We need the part that closes a relay's housing in front of its control board. Zero is the middle of the heat sink's face, x right, y up, z forward.

The housing's seat is at z = 16, between walls at |y| = 25.9. Its opening spans x = -9.9 to 1.1 for |y| up to 24.6, on to x = 9.9 for |y| up to 16.8, and from x = 8.5 to 9.9 for |y| up to 22.3. Its side walls have windows at |y| = 18.2 to 22.3, z = 12.6 to 14.5. The board's front is at z = 11.6, with mains left of x = 1.1.

Input terminals, 5.5 x 9 mm, top at z = 20.8, sit at x = 6.2, y = ±12. They take 0.8 N m, 6.8 mm square washers, and wires from above and below. A light guide, 1.6 x 5 mm, ends at x = 6.2, y = 0.

A cover rests at z = 30.5. Its tabs, inner faces at x = ±9.8, have 0.4 mm barbs: right |y| < 6.3, z = 26.8 to 28.4; left |y| = 8.4 to 16, z = 24.5 to 25.7. Plain lugs, |y| < 1.4 at the left and 18.3 to 23.3 at both sides, reach back to z = 27.

Inside it reaches 95 °C. Yearly volume: 100,000.

Four hooks snap into the housing's windows, so the case needs no screws. A hook pointing straight back would have only 4.4 mm before the board. At 0.85 mm thick and 0.45 mm of deflection it would strain 1.5 x 0.85 x 0.45 / 4.4² = 3 %, and glass-filled PBT breaks at about 2.5 %. So each hook sits on an arm along the wall, with 7.4 mm free before the barb, which brings the strain to 1.0 %.

A window 5.7 x 9.2 mm fits round each terminal and takes the screw's torque, 800 / 9 = 89 N at its corners, off the solder. The bay above is about 7.3 mm wide at its floor, so the square washer cannot turn. It opens at the end for the wire. A wall of 1.4 mm parts it from the mains side.

The light guide presses into a slot 0.08 mm undersize, between two posts. Recesses and grooves at the sides take the cover's tabs.

The case is injection moulded in flame-retardant PBT, with a slide on each side for barbs and grooves.

The model, in build123d:

```python
"""Front case."""

from build123d import *

WIDTH = 22.5
WALL, DRAFT = 1.2, 0.5
STEP = 16
FRONT = 30.5
CASE_W = 22.2
CEILING = 14.5
BARRIER = (1.1, 2.4)  # the wall between load side and input side
CASE_LOAD, CASE_INPUT = 25.8, 18  # half heights of the front case
INPUT_X, INPUT_Y, INPUT_BAY = 6.2, 12, 7.2
INPUT_SEAT = 20
WINDOW_Y = (18.2, 22.3)
WINDOW_Z = (12.6, CEILING)
HOOK_X, HOOK_ROOT, HOOK_ARM, BARB, PLAY = (9, 9.85), (6, 11), (12, 15), 0.5, 0.2
GUIDE_W, GUIDE_H, GUIDE_PRESS = 1.6, 5, 0.08
TAB_X, TAB_PLAY, RIGHT_TIP, LEFT_TIP = 9.8, 0.2, 26.8, 24.5
TAB_BARB, TAB_NOSE, TAB_LEAD = 0.4, 1.2, 0.6
TABS = ((1, (-6.3, 6.3), RIGHT_TIP), (-1, (8.4, 16), LEFT_TIP), (-1, (-16, -8.4), LEFT_TIP))  # side, y from and to, z of the tip
COVER_LUG, MIDDLE_LUG, LUG_TIP = (18.3, 23.3), (-1.4, 1.4), 27
LUGS = (COVER_LUG, (-COVER_LUG[1], -COVER_LUG[0]))
TERMINAL_W = 5.5
TERMINAL_T = 0.8
TERMINAL_LEG = 4.1
INPUT_FLOOR = INPUT_SEAT + TERMINAL_T - 0.2
BOTH = (1, -1)
SUB = Mode.SUBTRACT


def span(size, middle=0):
    return middle - size / 2, middle + size / 2


def times(side, pair):
    return side * pair[0], side * pair[1]


def widened(pair, by):
    return pair[0] - by, pair[1] + by


def block(xs, ys, zs, r=0, taper=DRAFT, mode=Mode.ADD):
    """A block with corners r (a peg, if r is half its side), full size at the first z and drafted toward the second."""
    w, h, rise = abs(xs[1] - xs[0]), abs(ys[1] - ys[0]), zs[1] - zs[0]
    base = Plane((sum(xs) / 2, sum(ys) / 2, zs[0]), x_dir=(1, 0, 0), z_dir=(0, 0, rise))
    with BuildPart() as lump:
        with BuildSketch(base):
            Circle(r) if 2 * r > w - 0.01 else RectangleRounded(w, h, r) if r else Rectangle(w, h)
        extrude(amount=abs(rise))
        if taper:
            draft(lump.faces().sort_by(Axis.Z)[1:-1], base, taper)
    add(lump.part, mode=mode)


def outline(plane, *corners):
    """A face through corners (u, v) or (u, v, radius)."""
    with BuildSketch() as flat:
        Polygon(*(c[:2] for c in corners), align=None)
        for r in sorted({c[2] for c in corners if len(c) == 3}):
            fillet([v for v in flat.vertices() if any((Vector(v) - Vector(c[:2])).length < 0.001 for c in corners if c[2:] == (r,))], r)
    return plane * flat.face()


def case_room():
    ledge, length = TAB_X - 1.5, span(2 * (CASE_LOAD - WALL))
    pad, legs = span(TERMINAL_W + PLAY, INPUT_X), 2 * TERMINAL_LEG + TERMINAL_T + PLAY
    with BuildPart() as room:
        block((-HOOK_X[0], BARRIER[0]), length, (STEP, LEFT_TIP - TAB_PLAY - WALL), r=0.5)
        block((-ledge, BARRIER[0]), length, (STEP, FRONT - WALL), r=0.5)
        block((0, ledge), span(2 * (INPUT_BAY - WALL)), (STEP, FRONT - WALL), r=0.5)
        for end in BOTH:  # a window with a lead-in fits round each input terminal and takes the screw's torque
            block(pad, span(legs, end * INPUT_Y), (STEP, INPUT_FLOOR))
            lead_in = outline(Plane.XZ.offset(-end * INPUT_Y), (pad[0] - 0.5, STEP), (pad[0] + 0.5, STEP), (pad[0] + 0.5, STEP + 2.5))
            extrude(lead_in, legs / 2, both=True)
    return room.part


half, (root, face), hook_y = CASE_W / 2, HOOK_X, widened(WINDOW_Y, -PLAY)
low, catch = widened(WINDOW_Z, -PLAY / 2)
barb = [(root, low), (face, low), (face + BARB, catch - 0.3), (face + BARB, catch), (root, catch)]
with BuildPart() as case:
    block((-half, BARRIER[1] - 0.1), span(2 * CASE_LOAD), (STEP, FRONT))
    block((0, half), span(2 * CASE_INPUT), (STEP, FRONT))
    add(case_room(), mode=SUB)
    for end in BOTH:
        block((BARRIER[1], half - WALL), times(end, (INPUT_BAY, CASE_INPUT + 1)), (FRONT, INPUT_FLOOR), r=0.4, mode=SUB)
        # Hooks for the housing's windows, each on a spring arm that reaches out along the wall
        for side in BOTH:
            block(times(side, HOOK_X), times(end, HOOK_ROOT), (STEP, HOOK_ARM[1]), taper=0)
            block(times(side, HOOK_X), times(end, (HOOK_ROOT[0], hook_y[1])), HOOK_ARM, taper=0)
            extrude(outline(Plane.XZ.offset(-end * hook_y[0]), *((side * x, z) for x, z in barb)), hook_y[1] - hook_y[0], dir=(0, end, 0))
    for ys in (*LUGS, MIDDLE_LUG):
        block((-WIDTH, 0.1 - TAB_X), widened(ys, TAB_PLAY), (FRONT, LUG_TIP - TAB_PLAY), mode=SUB)
    for side, ys, tip in TABS:  # a recess for each tab of the cover, with a lead-in and a groove for its barb
        wall, ys = TAB_X - 0.1, widened(ys, TAB_PLAY)
        block(times(side, (wall, WIDTH)), ys, (FRONT, tip - TAB_PLAY), taper=0, mode=SUB)
        block(times(side, (wall - TAB_BARB, WIDTH)), ys, (tip + TAB_NOSE + (TAB_BARB if side > 0 else PLAY), tip - TAB_PLAY), taper=0, mode=SUB)
        lead_in = [(wall - TAB_LEAD, FRONT), (wall, FRONT), (wall, FRONT - 1)]
        extrude(outline(Plane.XZ.offset(-ys[0]), *((side * x, z) for x, z in lead_in)), ys[1] - ys[0], dir=(0, 1, 0), mode=SUB)
    block(span(GUIDE_W - GUIDE_PRESS, INPUT_X), span(GUIDE_H - GUIDE_PRESS), (FRONT, FRONT - WALL), taper=0, mode=SUB)
    left, right = span(GUIDE_W + 0.1, INPUT_X)
    for xs in ((left - WALL, left), (right, right + 1.5)):  # posts that steady the light guide
        block(xs, span(2), (FRONT - WALL, FRONT - 7))

result = case.part
```
